- Joins a propeller to a sealed pump motor under water; four a year.
- Datum: the motor's nose face, distances outward along the shaft.
- Shaft: 3.17 mm across, 16 mm long, with a flat 1.2 mm from its axis over the last 12 mm.
- Propeller: nylon hub, 12 mm long, from 20 to 32 mm. Bore 4.3 mm. Its inner end has a recess 3 mm deep, 10.3 mm across and 7.3 mm between two flats.
- An M4 lock nut, 5 mm high, holds the propeller.
- A fixed guard lies from 36.5 to 40 mm, with an 11 mm hole on the axis. Three screws hold it; without them it comes off outward.
- Runs both ways at 3,000 rpm; 0.14 N m when stalled, 8 N of thrust.
- Chlorinated water. The propeller must come off without disturbing the motor.

Reversing is what shapes this part. A propeller driven through its nut would work loose one way round, so torque goes through two flats, 7 mm apart and 3 mm long, that sit in the hub's recess. The nut only keeps the propeller on, and takes its thrust astern.

I turn it from aluminium in one piece and anodise it against the pool water. The body is 10 mm across and 20 mm long, from 3 to 23 mm. A 3.2 mm bore, 14 mm deep, takes 13 mm of shaft. An M3 set screw, 6 mm from the inner end, bears on the shaft's flat, with over 3 mm of wall for its thread.

The 4 mm stud is 15 mm long: 9 mm through the rest of the hub, 5 mm for the lock nut and 1 mm to spare. It ends at 38 mm, inside the guard's 11 mm hole, and turns there freely. With the guard unscrewed and the nut off, the propeller slides away and the coupler stays on its shaft.

The part in build123d (millimetres):

```python
"""Coupler. Bored for the motor's shaft; two flats drive the propeller, and an M4 stud takes its nut.
z = 0 is its inner end, 3 mm out from the motor's nose face; z points outward along the shaft."""

import math
from build123d import *

X = Vector(1, 0, 0)
Z = Vector(0, 0, 1)
ZERO = Vector(0, 0, 0)
CUT = Mode.SUBTRACT
ON_BASE = (Align.CENTER, Align.CENTER, Align.MIN)
LEAD = 0.5
DRILL_POINT = 118
COUPLER = 10
COUPLER_BODY = 20
COUPLER_BORE = 3.2
COUPLER_BORE_DEPTH = 14
COUPLER_SCREW_Z = 6
DOG = 7
DOG_LENGTH = 3
STUD = 4
STUD_LENGTH = 15


def rod(d, start, end, way=Z, at=ZERO, mode=Mode.ADD):
    """A round boss or bore along way."""
    with BuildSketch(Plane(Vector(at) + way * start, z_dir=way)) as section:
        Circle(d / 2)
    extrude(section.sketch, amount=end - start, dir=way, mode=mode)


def turned(outline, way=Z, at=ZERO, mode=Mode.ADD):
    """An outline of (diameter, height) corners, revolved about way."""
    frame = Plane(at, z_dir=way)
    with BuildSketch(Plane(at, x_dir=frame.x_dir, z_dir=-frame.y_dir)) as section:
        Polygon(*[(d / 2, h) for d, h in outline], align=None)
    revolve(section.sketch, Axis(at, way), mode=mode)


def point_of(d):
    return d / 2 / math.tan(math.radians(DRILL_POINT / 2))


def drilled(d, depth, way, at):
    """A blind hole that ends in the drill's point."""
    turned([(0, -1), (d, -1), (d, depth), (0, depth + point_of(d))], way, at, CUT)


tip = COUPLER_BODY + STUD_LENGTH
with BuildPart() as part:
    turned([(0, 0), (COUPLER - 2 * LEAD, 0), (COUPLER, LEAD), (COUPLER, COUPLER_BODY), (STUD, COUPLER_BODY), (STUD, tip - LEAD), (STUD - 2 * LEAD, tip), (0, tip)])
    drilled(COUPLER_BORE - 0.2, COUPLER_BORE_DEPTH + 1, Z, ZERO)
    rod(COUPLER_BORE, 0, COUPLER_BORE_DEPTH, mode=CUT)
    rod(3, 0, COUPLER, X, Z * COUPLER_SCREW_Z, CUT)
    with Locations(*[(0, side * (DOG + COUPLER) / 2, COUPLER_BODY - DOG_LENGTH) for side in (-1, 1)]):
        Box(2 * COUPLER, COUPLER, DOG_LENGTH, align=ON_BASE, mode=CUT)

result = part.part
```
